- Hangs a robot's whole leg on a servo's vertical output, and lets a fixed ring share the leg's bending.
- Datum: lower tip of the output spline, distances up toward the servo.
- The spline is 6 across with 24 teeth, up to 4.3; a 12 mm collar begins there. An M3 screw, head 7 diameter and 1.6 high, enters the tip.
- The fixed ring's flat face is at 1.3, from 17.5 to 33.8 diameter. It must not rub while the leg is unloaded.
- The leg's yoke, 1.2 sheet, bears at −2.9. Four 2 × 6 tapping screws come through it at 7 from the axis, 90° apart. Midway between screws, on one diameter, are two slots for 2.2 mm pips, 12.5 apart.
- Loads: 0.98 N m of torque at stall; 0.8 N m of bending at each step.
- 3,000 a year.

Ring and yoke leave 4.2 mm between them. I fill 4.0 with the disc and keep 0.2 mm of running gap at the ring. The disc is 33 mm across, so the output tilts about 0.7° before the rim lands; 0.8 N m then presses it with roughly 50 N.

PA6-GF30 is stiff enough and moulds the spline socket directly. The socket is 0.03 mm under size for a push fit and grips about 3.5 mm of spline, helped by a 10 mm hub.

Torque leaves through two pips, 980/12.5 = 78 N each, or 21 MPa in shear, so the screws only clamp.

The rim's face toward the ring has to stay smooth. The four small core holes end about 8.8 mm from the axis, just where the ring begins. The rim is lightened from the other side instead, 2.2 mm deep, with eight radial ribs. The screw head sits in a recess, clear of the yoke.

The part in CadQuery (millimetres):

```python
"""Yaw disc. A wide horn whose rim runs on the thrust ring.

z points down, away from the servo: the spline's tip is at z = 2.6, and the yoke bears at z = ARM_T.
"""

import math
import cadquery as cq

CLEAR_3 = 3.2
PILOT_2 = 1.6
LEAD_IN = 0.4
DRAFT = 1.0
SPLINE_D, SPLINE_ROOT, SPLINE_TEETH, SPLINE_TOP = 6.0, 5.4, 24, 40.6
ARM_T = 5.5
DRIVEN_Z = 38.0
HUB_D, HUB_L = 10.0, 1.4
WEB, RECESS_D = 1.2, 7.6  # under the centre screw's head
SPLINE_GRIP = 0.03
PCD = 14.0
DIAGONAL = PCD / 2 * math.cos(math.radians(45))
PILOTS = [(DIAGONAL, DIAGONAL), (-DIAGONAL, -DIAGONAL)]
WELLS = [(DIAGONAL, -DIAGONAL), (-DIAGONAL, DIAGONAL)]
HORN_HOLES = [(PCD / 2, 0), (0, PCD / 2), (-PCD / 2, 0), (0, -PCD / 2)]
PIP_D = 2.2
PIP_H = 1.6
PIP_APART = 12.5
PIP_XY = PIP_APART / 2 * math.cos(math.radians(45))
HORN_PIPS = [(-PIP_XY, PIP_XY), (PIP_XY, -PIP_XY)]  # between the pilots
HORN_D = 20.0
HORN_T = 4.0
DISC_D = 33.0


def at_z(z):
    return cq.Workplane("XY", origin=(0, 0, z))


def spline(play=0.0):
    """Section of the servo's output spline."""
    radii = ((SPLINE_D + play) / 2, (SPLINE_ROOT + play) / 2)
    turns = [math.pi * k / SPLINE_TEETH for k in range(2 * SPLINE_TEETH)]
    return [(radii[k % 2] * math.cos(a), radii[k % 2] * math.sin(a)) for k, a in enumerate(turns)]


def peg(places, diameter, start, end, draft=DRAFT):
    """Round bosses or cored holes along z, of that diameter at start and narrowing toward end."""
    length = abs(end - start)
    cone = cq.Solid.makeCone(
        diameter / 2,
        diameter / 2 - length * math.tan(math.radians(draft)),
        length,
        cq.Vector(0, 0, start),
        cq.Vector(0, 0, 1 if end > start else -1),
    )
    return cq.Workplane("XY").pushPoints(places).eachpoint(lambda loc: cone.moved(loc))


def pips(body, places, z):
    """Locating pips on a face, each with a lead-in."""
    return (
        body
        .union(at_z(z).pushPoints(places).circle(PIP_D / 2).extrude(PIP_H - LEAD_IN))
        .union(peg(places, PIP_D, z + PIP_H - LEAD_IN, z + PIP_H, 35))
    )


CENTRE = [(0, 0)]


def spline_seat(body):
    """Cuts the socket for the output spline and the recess for the centre screw."""
    top = SPLINE_TOP - DRIVEN_Z
    return (
        body
        .cut(at_z(-HUB_L).polyline(spline(-SPLINE_GRIP)).close().extrude(top + HUB_L))
        .cut(peg(CENTRE, SPLINE_D + LEAD_IN, -HUB_L, 2 * LEAD_IN - HUB_L, 45))
        .cut(at_z(top).circle(CLEAR_3 / 2).extrude(ARM_T - top))
        .cut(peg(CENTRE, RECESS_D, ARM_T, top + WEB))
    )


def horn_blank(diameter):
    """A disc with four pilots on a hub."""
    under = ARM_T - HORN_T
    return (
        peg(CENTRE, diameter, ARM_T, under)
        .union(peg(CENTRE, HUB_D, under, -HUB_L))
        .cut(at_z(under).pushPoints(HORN_HOLES).circle(PILOT_2 / 2).extrude(HORN_T))
        .cut(peg([(x * 1.04, y * 1.04) for x, y in PILOTS + WELLS], 3, under, ARM_T - 1.5))  # coring
    )


# coring
ribs = at_z(ARM_T).polarArray(DISC_D / 2, 0, 360, 8).rect(DISC_D / 2, 1.2).extrude(-2.2)
coring = at_z(ARM_T).circle(DISC_D / 2 - 1.8).circle(HORN_D / 2).extrude(-2.2).cut(ribs)

disc = horn_blank(DISC_D).cut(coring)
disc = pips(disc, HORN_PIPS, ARM_T)
disc = spline_seat(disc)

result = disc
```
